We need the gripping patch that closes a rehabilitation glove round the wrist. It sits on the wrist side of the wrap's free end and grips the loop face on the wrap's outside.

Measure from the wrap's tip. The wrap is 3 mm thick, about 58 mm wide at 43 mm from the tip and 40 mm wide at 11 mm. Lying unworn, it curves away from the patch in two places, each at 50 mm radius to its middle layer: 19° starting 70 mm from the tip, its line turned 8°, and 15° starting 45 mm from the tip, turned 2°. Once the patch is on, an elastic binding is folded over the wrap's edge and covers 6.5 mm of each face.

Wrists run from 160 to 200 mm. A box on the wrist covers the last 42 mm of the wrap on the slimmest and about the last 4 mm on the largest. The loop face continues under the box. At least 30 mm of grip must remain beside it. The patch is peeled open every session, indoors. 30,000 a year.

The slimmest wrist sets the length. With 42 mm of the wrap under the box, a patch that starts 11 mm from the tip loses 31 mm of its length there. I make it 65 mm long, which leaves 34 mm gripping beside the box. On a 200 mm wrist the box ends short of the patch, and all 65 mm grip beside it.

The width is 34 mm, inside the 40 mm that the wrap has at the patch's outer end. The corners are rounded at 10 mm, which follows the narrowing wrap and leaves no sharp corner to lift when the patch is peeled. One outer corner comes within 4.8 mm of the wrap's edge, so the binding laps it by about 1.7 mm and is sewn down over it.

It is hook tape, 1.5 mm thick, cut with a steel-rule die and sewn on. It lies on the outside of both curves, so its middle layer bends at 50 + 1.5 + 0.75 = 52.25 mm. The tape takes that easily, so it is cut flat and needs no forming.

CAD program (CadQuery, mm):

```python
"""Wrap hook. It is laid out on the flat wrap, whose tip lies at x = 188, y = 35; the hooks face +z."""

import math
import cadquery as cq

WRAP_T = 3
WRAP_BENDS = [(-40, 50, 189, 72, 4.6), (-56, 50, 199, 114, 4.6), (37, 50, -10, 118, 16), (76, 50, -9, 86, 16), (118, 50, 8, -19, 50), (143, 50, 2, -15, 50)]
WRAP_HOOK = (65, 34, 1.5, 10)  # length, width, thickness, corner
WRAP_HOOK_AT = (144.5, 41)


def folded(bends, x, y):
    """Where the point x, y of a flat cloth lies once it is bent, with the cloth's axes there."""
    place = cq.Location()
    for bx, by, way, angle, radius in bends:
        line = cq.Location(cq.Vector(bx, by, 0), cq.Vector(0, 0, 1), way)
        run = min((x - bx) * math.cos(math.radians(way)) + (y - by) * math.sin(math.radians(way)), abs(math.radians(angle)) * radius)
        if run > 0:
            r = math.copysign(radius, angle)
            turn = cq.Location(cq.Vector(0, 0, r), cq.Vector(0, 1, 0), -math.degrees(run / r))
            place = place * line * turn * cq.Location(cq.Vector(-run, 0, -r)) * line.inverse
    return place * cq.Location(cq.Vector(x, y, 0))


def point(place, x=0, y=0, z=0):
    return cq.Vector((place * cq.Location(cq.Vector(x, y, z))).toTuple()[0])


def traced(curve, step=1.0):
    count = round(curve.Length() / step)
    return [(p.x, p.y) for p in curve.positions([k / count for k in range(count + 1)])]


def cloth_sections(outline, bends, thickness):
    """Cross sections of a bent band, zone by zone: the flats and the bends between them."""
    lines = []
    for x, y, turn, angle, radius in bends:
        nx, ny = math.cos(math.radians(turn)), math.sin(math.radians(turn))
        for run in (0, abs(math.radians(angle)) * radius):
            lines.append((x + (run + y * ny) / nx, -ny / nx))
    lines.sort(key=lambda line: line[0] + line[1] * bends[0][1])
    reach = lambda slope: [x - slope * y for x, y in outline]
    first, last = min(reach(lines[0][1])) + 0.02, max(reach(lines[-1][1])) - 0.02
    lines = [(first, lines[0][1]), *[line for line in lines if min(reach(line[1])) + 0.5 < line[0] < max(reach(line[1])) - 0.5], (last, lines[-1][1])]

    def section(x0, slope):
        off = [d - x0 for d in reach(slope)]
        ys = [a[1] + (b[1] - a[1]) * p / (p - q) for a, b, p, q in zip(outline, outline[1:] + outline[:1], off, off[1:] + off[:1]) if (p < 0) != (q < 0)]
        near, far = (folded(bends, x0 + slope * y, y) for y in (min(ys), max(ys)))
        return [point(near, z=-thickness / 2), point(far, z=-thickness / 2), point(far, z=thickness / 2), point(near, z=thickness / 2)]

    def between(a, b):
        """Sections from line a up to b, close enough for both edges."""
        p, q = section(*a), section(*b)
        if max((u - v).Length for u, v in zip(p, q)) < 2 or math.dist(a, b) < 0.01:
            return [p]
        middle = ((a[0] + b[0]) / 2, (a[1] + b[1]) / 2)
        return between(a, middle) + between(middle, b)

    return [between(a, b) + [section(*b)] for a, b in zip(lines, lines[1:])]


def skinned(zones):
    """A solid through zones of cross sections: a spline along each corner, ruled faces between them."""
    faces = [cq.Face.makeFromWires(cq.Wire.makePolygon(section, close=True)) for section in (zones[0][0], zones[-1][-1])]
    for zone in zones:
        run = [0.0]
        for p, q in zip(zone, zone[1:]):
            run.append(run[-1] + max((u - v).Length for u, v in zip(p, q)))
        rails = [cq.Edge.makeSpline(list(corner), parameters=run) for corner in zip(*zone)]
        faces += [cq.Face.makeRuledSurface(a, b) for a, b in zip(rails, rails[1:] + rails[:1])]
    return cq.Solid.makeSolid(cq.Shell.makeShell(faces)).fix()


def wrap_hook_outline():
    length, width, _, corner = WRAP_HOOK
    face = cq.Face.makePlane(width, length, cq.Vector(*WRAP_HOOK_AT, 0))
    return traced(face.fillet2D(corner, face.Vertices()).outerWire(), 0.5)[:-1]


def wrap_hook_bends():
    """The tape follows the wrap's last two bends, on their outside."""
    rise, (first, second) = (WRAP_T + WRAP_HOOK[2]) / 2, WRAP_BENDS[-2:]
    return [(*first[:4], first[4] + rise), (second[0] + rise * math.radians(-first[3]), *second[1:4], second[4] + rise)]


outline = wrap_hook_outline()
bends = wrap_hook_bends()
thickness = WRAP_HOOK[2]

result = cq.Workplane(obj=skinned(cloth_sections(outline, bends, thickness)))
```
